Pulling this part 18 mm out of a breaker's face must trip the breaker, hold it tripped and let a 6 mm padlock shackle through. 240 a year; greased mechanism, indoors.

- Depth is measured from the front of the face plate, height from the pull's axis.
- A pull tab has a pocket 3.1 × 12.1 mm, from 1.5 in front of the plate to 9.5 behind it.
- The face has a slot on the axis, 8 wide and 20 high at its narrowest, down to depth 4.5. The tab's neck fills it at rest; the bar follows through it.
- Frame channel at depth 136.5 to 142.5, with a slot 6 wide and 18.6 high on the axis. It must end the pull.
- Frame bars fill depth 176 to 194, from 12 to 56 above the axis.
- The trip bar crosses at depth 195.5 to 201.5, from 10 below to 14 above the axis. It pivots 108 above the axis.
- A finger on it, at the same depth and 178 to 198 high, reaches 23 to the left of the axis and 12 to the right. It must be drawn forward during the last 7 mm. This takes up to 70 N.
- A shaft starts at depth 289.

The pull is low on the face, but the finger to be drawn is nearly 200 mm higher and behind other steel. A single flat profile can go round it all, so the bar is laser-cut from 3 mm S235 and zinc-plated, with no bends or joints.

From the tab it runs back 18 mm high through the channel's slot, turns down before the frame bars, and passes 5 mm under the trip bar. It then rises behind it and ends in a nose that points forward. The nose starts 11 mm behind the finger: 11 mm of free pull, then 7 mm that trips.

The riser stands 30 mm behind the trip bar. It comes forward 18 mm while the bar's lower edge swings back about 10, which leaves 2 mm.

A step behind the channel stops the pull at 18 mm. The 7 mm padlock hole is then just clear of the face plate.

The weakest section is the 14 mm wide limb behind the channel: 70 N on a 201 mm lever gives 14 N m, or about 144 MPa.

Once the tab's neck has left the face, only the channel's slot keeps the 3 mm bar upright, and at 6 mm wide it allows a lean of nearly 10°, or some 32 mm at the nose: enough to slip off either end of the finger with the padlock on. The channel's designer is therefore asked to narrow the slot to 3.6 mm, which the bar passes with 0.6 mm to spare. That leaves 2°, or 7 mm at the nose, where the finger reaches 12 mm on its shorter side. In a channel with the 6 mm slot the bar does not surely hold the breaker tripped, and must not be fitted.

The part in CadQuery (millimetres):

```python
"""Lock bar. Pulled out by the lock tab, it shows the hole for a padlock. Its nose has then drawn the trip bar's finger forward: the breaker is open, and stays trip-free.
y runs to the rear and z up. The front of the face plate lies at y = -56.5, and the pull's axis at x = -55, z = -98."""

import cadquery as cq

CHANNEL_T = 6
MAIN_FACE_Y = -55
LOCK_TAB_AT = (-55, -98)
LOCK_BAR_T, LOCK_BAR_H, LOCK_BAR_TONGUE, LOCK_BAR_PULL, LOCK_TAB_NECK = 3, 18, 12, 18, 8
LOCK_NOSE_Z = (88, 100)
LOCK_RISER_Y = (175, 191)
LOCK_TRIP = 7
CHANNEL_Y = 80
TRIP_BAR_T = 6
PADDLE_Y = 139
TRIP_BAR_Z = (-108, -84)

(x, z), half, tongue, neck, (front, rear), (chin, top) = LOCK_TAB_AT, LOCK_BAR_H / 2, LOCK_BAR_TONGUE / 2, MAIN_FACE_Y + LOCK_TAB_NECK, LOCK_RISER_Y, LOCK_NOSE_Z
knee, nose, under = CHANNEL_Y + CHANNEL_T + LOCK_BAR_PULL, PADDLE_Y + TRIP_BAR_T + LOCK_BAR_PULL - LOCK_TRIP, TRIP_BAR_Z[0] - 5
foot = under + front - rear

# a third number rounds that corner
corners = [
    (MAIN_FACE_Y - 2, z - tongue), (MAIN_FACE_Y - 2, z + tongue), (neck, z + tongue), (neck, z + half), (knee + 14, z + half, 6), (knee + 14, under, 4), (front, under, 3),
    (front, chin, 3), (nose, chin, 2), (nose, top, 2), (rear, top, 8), (rear, foot, 8), (knee, foot, 6), (knee, z - half), (neck, z - half), (neck, z - tongue)]

bar = (
    cq.Workplane("YZ")
    .workplane(offset=x - LOCK_BAR_T / 2)
    .polyline([c[:2] for c in corners])
    .close()
    .moveTo(neck + 5, z)
    .circle(7 / 2)
    .extrude(LOCK_BAR_T)
)
for u, v, radius in (c for c in corners if len(c) == 3):
    bar = bar.edges(cq.selectors.NearestToPointSelector((x, u, v))).fillet(radius)

result = bar
```
